A motor's front bearing sits in a pocket that is open to the rear. Something must keep it there.

- Bearing: 62 mm outside. Its outer ring has a flat end face from radius 26.2 outwards, with a 1 mm corner radius at the rim. The inner ring, 40 mm across, turns and must not be touched.
- The outer ring stands 0.2 mm proud of the pocket's end.
- The bracket has four M4 threads at radius 36, 90° apart.
- The shaft's 38 mm collar passes through the middle.
- Room: radius 41.8, where the winding's insulation begins, and 7 mm from the bearing's face back to the spinning rotor, screw heads included.
- Thrust: 392 N pushing the bearing out of its pocket.
- Inside a closed motor, at about 100 °C. 20,000 needed yearly.

A flat ring does this, pierced and blanked from 2 mm DC01 strip, then tumbled and zinc plated against rust in storage. The thrust is 392 / 4 = 98 N a screw, which mild steel and M4 screws carry easily.

The bore is 54 mm. That puts the edge at radius 27, so the plate bears only on the outer ring's flat face and stays nearly 7 mm clear of the inner ring.

The outside is 82 mm. It surrounds the 4.5 mm screw holes at radius 36 with 2.75 mm of metal and still leaves 0.8 mm to the winding's insulation.

Because the bearing stands proud, the plate meets the ring before the bracket, and tightening the screws clamps the bearing. Low button heads, 2.2 mm high, bring the total to 4.2 mm of the 7 mm available.

The model, in OpenSCAD:

```openscad
// Bearing plate.

$fn = 180;

CLEAR_M4 = 4.5;
QUARTERS = [0, 90, 180, 270];
RELIEF_R = 27;
PLATE_R = 41;
PLATE_T = 2;
PLATE_SCREW_R = 36;

module plate() {
    linear_extrude(PLATE_T)
        difference() {
            circle(PLATE_R);
            circle(RELIEF_R);
            for (a = QUARTERS)
                rotate(45 + a)
                    translate([PLATE_SCREW_R, 0])
                        circle(CLEAR_M4 / 2);
        }
}

plate();
```
